In the head of a UV-C robot, a spring over each lamp keeps it in its socket below. The part wanted here closes the lamp's upper end and backs that spring. Heights count from the head's inner floor.

- A lamp guide stands 8.2 mm out of the floor, with an M25 × 1 male thread and a bore for the lamp.
- Lamp end: 19 mm diameter, top at 2.2 mm. It rises 19 mm when a lamp is changed, and grows a little with heat.
- Spring: 16 mm outside, 1 mm stainless wire, 8 coils, 64 mm free. It should press with 8 to 10 N at rest.
- Free room: 36 mm diameter, 60 mm high.
- UV-C leaks up past the lamp.
- The part must come off by hand or with simple tools.
- 600 a year, six in each robot.

UV-C reaches the inside, so the cap is metal: 6061-T6, turned from 30 mm bar in two chuckings, with a slot milled across its top.

It screws onto the guide's thread and so draws the guide and the head's floor together. The thread is 12 mm long, more than the 8.2 mm that stands out, so the cap's rim seats on the floor before the thread runs out.

The spring's rate is about 0.32 N/mm. Its seat is 40 mm above the floor, which leaves it 37.8 mm long and pressing with about 8.5 N. With the lamp lifted 19 mm it is 18.8 mm long, well above its closed coils, and presses with about 15 N.

The last 6 mm of the bore narrow to 16.5 mm, which centres the spring. The step at 34 mm leaves the raised lamp almost 13 mm of room. A 4 mm roof closes the top at 44 mm.

The cap's side is smooth and round, and the free room leaves 3 mm beside it, too little for fingers or a spanner. So the cap is turned from above: its top has a slot right across, 3 mm wide and 2 mm deep, for a broad screwdriver or a strip of steel; 2 mm of roof remain under it. Once the cap is off the thread, the spring lifts it into reach.

The model, in CadQuery:

```python
"""Lamp cap."""

import cadquery as cq

BUSH_THREAD = 25
BUSH_PITCH = 1
CAP_D, CAP_H, CAP_THREAD_L, CAP_DEPTH, CAP_POCKET_D, CAP_POCKET = 30, 44, 12, 34, 16.5, 6
CAP_SLOT_W, CAP_SLOT_DEPTH = 3, 2  # across the top, for a broad screwdriver or a strip of steel


def turned(profile):
    """Revolves a closed profile of (diameter, height) about z."""
    return cq.Workplane("XZ").polyline([(d / 2, z) for d, z in profile]).close().revolve(360, (0, 0), (0, 1))


def make_lamp_cap():
    """Screws onto the guide and seats the spring."""
    core, roof = BUSH_THREAD - BUSH_PITCH, CAP_DEPTH + CAP_POCKET
    cap = turned([(BUSH_THREAD + 1, 0), (CAP_D, 0), (CAP_D, CAP_H - 1), (CAP_D - 2, CAP_H), (0, CAP_H), (0, roof), (CAP_POCKET_D, roof), (CAP_POCKET_D, CAP_DEPTH),
                  (core, CAP_DEPTH), (core, CAP_THREAD_L), (BUSH_THREAD, CAP_THREAD_L), (BUSH_THREAD, 0.5)])
    slot = cq.Workplane("XY", origin=(0, 0, CAP_H)).box(CAP_D + 2, CAP_SLOT_W, 2 * CAP_SLOT_DEPTH)
    return cap.cut(slot)


result = make_lamp_cap()
```
